Slotted light sensors along a module's base must notice a passing carriage. The flag that interrupts them mounts on the carriage's flat side, which is the datum, at two M3 threads 20 mm apart on a level line. The sensors' slots open upward and run along the travel. They are 5 mm wide, from 5.7 to 10.7 mm out from the datum, with their mouth 31 mm and their floor 39 mm below the line of threads. The sensor bodies start 1.5 mm out, and lead clips on the base stand 3.7 mm out. After an end sensor first trips, the carriage can run on for 15 mm, and the signal must hold all that way. The flag moves at 500 mm/s and carries no load. One goes on each of 1,000 modules a year.

The flag must hang from the carriage's side into a slot further out, so it is a strip with a joggle. Laser-cut 304 sheet, bent on the brake, does that without a tool and needs no coating.

At 2 mm thick it keeps its shape if knocked. Two 45° bends move it 7 mm out, so the blade runs from 7 to 9 mm from the datum. That leaves 1.3 and 1.7 mm to the slot's sides and passes outside the clips. A straight strip would strike the sensor bodies, which start 1.5 mm out.

The blade ends 37 mm below the screws: 6 mm inside the slot and 2 mm above its floor. It is 30 mm wide, twice the 15 mm of overrun, so an end sensor stays covered until the carriage stops. The 3.4 mm holes leave a little play for levelling, and the corners are rounded by 2 mm for the fitter's hands.

CAD program (CadQuery, mm):

```python
"""Sensor flag. y = 0 is the carriage's flat side, at the module's rear, and y points outward; z = 0 lies 57 mm below the line of threads."""

import math
import cadquery as cq

CLEAR = {3: 3.4, 4: 4.5, 5: 5.5}  # ISO 273 medium clearance holes
SHEET_T, SHEET_R, SHEET_CORNER = 2, 2, 2
FLAG_W, FLAG_TOP, FLAG_JOG_Z, FLAG_LOW, FLAG_OFFSET, FLAG_ANGLE = 30, 62, 45, 20, 7, 45
FLAG_SCREW_Z = 57
FLAG_HOLES = 20


def bends(*places):
    """Selects the bend edges across the flag, one at each (y, z)."""
    first, second = [cq.selectors.NearestToPointSelector((0, y, z)) for y, z in places]
    return first + second


out, bend = FLAG_OFFSET + SHEET_T, SHEET_R + SHEET_T
knee, mitre = FLAG_JOG_Z - FLAG_OFFSET / math.tan(math.radians(FLAG_ANGLE)), SHEET_T * math.tan(math.radians(FLAG_ANGLE / 2))
flag = (
    cq.Workplane("YZ")
    .polyline([(0, FLAG_TOP), (0, FLAG_JOG_Z), (FLAG_OFFSET, knee), (FLAG_OFFSET, FLAG_LOW),
               (out, FLAG_LOW), (out, knee + mitre), (SHEET_T, FLAG_JOG_Z + mitre), (SHEET_T, FLAG_TOP)])
    .close()
    .extrude(FLAG_W / 2, both=True)
)
flag = flag.edges(bends((0, FLAG_JOG_Z), (out, knee + mitre))).fillet(bend)
flag = flag.edges(bends((FLAG_OFFSET, knee), (SHEET_T, FLAG_JOG_Z + mitre))).fillet(SHEET_R)
flag = flag.edges("|Y").fillet(SHEET_CORNER)
flag = (
    flag.copyWorkplane(cq.Workplane("XZ", origin=(0, 0, FLAG_SCREW_Z)))
    .rarray(FLAG_HOLES, 1, 2, 1)
    .hole(CLEAR[3])
)

result = flag
```
